This lever pushes a robot vacuum's front bumper outward and reports a knock by uncovering an infrared beam. We need 60,000 a year.

Datum is the pivot post's axis and shoulder; x runs outboard (left), y forward, z up.

- Post: 5.6 mm, tapering to 5.5; a washer sits at z 6.4.
- Bumper: inner wall of radius 147.3 about (−41, −121). It moves back 4 mm.
- Return spring: along y at x 28, z 1.6, bore 4.2, front end at y −8.5. It pushes with 0.8 N at rest and 2.2 N when pressed.
- Light barrier: beam along y at (0, −14), in a slot 5 wide that opens downward, z 11.8 to 19.3.
- Chassis wall: inner radius 138.5 about the bumper's centre, top at z −0.2. The arm crosses it under an opening 13 wide about x 30, which ends at z 4.1.

With the bumper off, the spring must stay captive. The bumper then comes down from above, and its foot must push the arm back.

The beam is infrared and the arm turns on a plain plastic post. Acetal coloured with carbon black blocks the light, which many black dyes let through, and slides dry, and moulding gives flag, peg and bore in one shot.

The arm is 3 mm thick and 6 mm wide, so it passes through the opening. The nose sits 31 mm out and the spring 28 mm out. Their forces nearly cancel, and the long link bends little. A tongue 2.4 mm wide reaches 2.2 mm into the spring and holds it.

The hub is 6 mm high, with 0.36 mm of play on the post. A flag 1.8 mm thick rises from the tail into the slot. Its outboard edge stands about 1 mm past the beam, so the beam opens after some 4° of swing, about half of the bumper's travel.

A 3 mm peg underneath meets the chassis wall after 0.7 mm when the bumper is off, which keeps the spring pressed. A 1.5 mm bevel on top of the nose lets the bumper's foot push the arm back.

The model, in build123d:

```python
"""Left bumper arm. It is drawn as the right one and then mirrored: in the result x runs inboard, against the brief's x, and the nose lies at x = -31."""

from build123d import *

BODY_R = 150
DRAFT = 0.6
POST_D = 5.6
LEVER_ELBOW = (28, -5.5)
LEVER_NOSE = (31, 4.1)
LEVER_TAIL = 14
LEVER_Z, LEVER_T, LEVER_W, LEVER_HUB = 32.3, 3, 6, 6
LEVER_PEG, LEVER_PEG_D, LEVER_PEG_L, LEVER_LEAD, NOSE_WAY = (28.5, -3.8), 3, 2.5, 1.5, 60
BOARD_Z = 54.5
ADD = Mode.ADD
CUT = Mode.SUBTRACT


def rect(x0, x1, y0, y1, r=0):
    with BuildSketch() as plan:
        with Locations(((x0 + x1) / 2, (y0 + y1) / 2)):
            RectangleRounded(abs(x1 - x0), abs(y1 - y0), r) if r else Rectangle(abs(x1 - x0), abs(y1 - y0))
    return plan.sketch


def discs(d, *places):
    with BuildSketch() as plan:
        with Locations(*(places or [(0, 0)])):
            Circle(d / 2)
    return plan.sketch


def slot(a, b, w):
    with BuildSketch() as plan:
        SlotCenterPoint(((a[0] + b[0]) / 2, (a[1] + b[1]) / 2), b, w)
    return plan.sketch


def outline(points, r=0):
    """A closed outline. A point (x, y, "arc") is the middle of an arc between its neighbours, and (x, y, radius) a rounded corner."""
    edges = []
    for before, here, ahead in zip(points[-1:] + points, points, points[1:] + points):
        if "arc" in here:
            edges.append(Edge.make_three_point_arc(before[:2], here[:2], ahead[:2]))
        elif "arc" not in ahead:
            edges.append(Edge.make_line(here[:2], ahead[:2]))
    with BuildSketch() as plan:
        make_face(edges)
        for x, y, radius in (corner for corner in points if len(corner) == 3 and "arc" not in corner and corner[2]):
            fillet(plan.vertices().sort_by_distance((x, y))[0], radius)
        if r:
            fillet(plan.vertices(), r)
    return plan.sketch


def level(shape, z):
    """The edges that lie flat at that height."""
    return [edge for edge in shape.edges() if all(abs((edge @ t).Z - z) < 0.001 for t in (0, 0.3, 0.6))]


def rooted(prism, start, radius):
    """The prism with a fillet to the plane that it stands on."""
    ground = Solid.make_box(8 * BODY_R, 8 * BODY_R, 1, start.shift_origin(start.from_local_coords((-4 * BODY_R, -4 * BODY_R))).offset(-1))
    body = ground.fuse(prism).solid()
    roots = [edge for edge in level(body, start.origin.Z) if edge.length < 8 * BODY_R - 1]
    return body.fillet(radius, roots).cut(ground).solid()


def draw(sketch, z0, z1, mode=ADD, draft=DRAFT, root=0, tip=0):
    """Extrudes a sketch from z0 to z1. It narrows toward z1 by the draft; walls to 3 mm go without the usual one.
    Root is a fillet to the face that it stands on; tip rounds its end, or the floor of a pocket."""
    depth, start = abs(z1 - z0), Plane((0, 0, z0), z_dir=(0, 0, z1 - z0))
    prisms = [extrude(Pos(0, 0, z0) * face, depth, dir=start.z_dir, mode=Mode.PRIVATE).solid() for face in sketch.faces()]
    if draft > DRAFT or draft and depth > 3.01:
        prisms = [prism.draft([face for face in prism.faces() if abs(face.normal_at().Z) < 0.5], start, draft) for prism in prisms]
    if tip:
        prisms = [prism.fillet(tip, level(prism, z1)) for prism in prisms]
    if root:
        prisms = [rooted(prism, start, root) for prism in prisms]
    add(prisms, mode=mode)


def spin(profile, mode=ADD):
    """Revolves a profile of (radius, z) about z."""
    add(revolve(Plane.XZ * outline(profile), Axis.Z, mode=Mode.PRIVATE), mode=mode)


def across(profile, x0, x1, mode=ADD):
    """Extrudes a profile of (y, z) from x0 to x1."""
    add(extrude(Plane.YZ.offset(x0) * outline(profile), x1 - x0, dir=(1, 0, 0), mode=Mode.PRIVATE), mode=mode)


def make_bumper_arm():
    """The right arm about its post: nose on the bumper, tongue in the spring, flag on the tail."""
    x, y = LEVER_ELBOW
    with BuildPart() as arm:
        links = [slot((0, 0), (x - 4, y), LEVER_W), slot((x - 4, y), LEVER_ELBOW, LEVER_W), slot(LEVER_ELBOW, LEVER_NOSE, LEVER_W), slot((0, 0), (-1, -LEVER_TAIL), 6.4)]
        draw(Sketch([link.face() for link in links + [rect(x - 1.2, x + 1.2, y, y - LEVER_W / 2 - 2.2)]]), 0, LEVER_T)
        draw(discs(POST_D + 4), 0, LEVER_HUB)
        draw(rect(-3.2, 1.1, -LEVER_TAIL - 0.9, -LEVER_TAIL + 0.9), LEVER_T, BOARD_Z - LEVER_Z - 5)
        # with the bumper off, the peg stops on the chassis's front wall; the nose's lead-in lets the bumper's foot pass
        draw(discs(LEVER_PEG_D, LEVER_PEG), 0, -LEVER_PEG_L)
        with Locations(Location(LEVER_NOSE, NOSE_WAY - 90)):
            r = LEVER_W / 2
            across([(r - LEVER_LEAD, LEVER_T), (r + 1, LEVER_T), (r + 1, LEVER_T - LEVER_LEAD - 1)], -r, r, CUT)
        spin([(0, 0), (POST_D / 2 + 0.5, 0), (POST_D / 2 + 0.18, 0.4), (POST_D / 2 + 0.12, LEVER_HUB), (0, LEVER_HUB)], CUT)
    return arm.part


part = make_bumper_arm()
plane = Plane.YZ

with BuildPart() as twin:
    add(part.mirror(plane))

result = twin.part
```
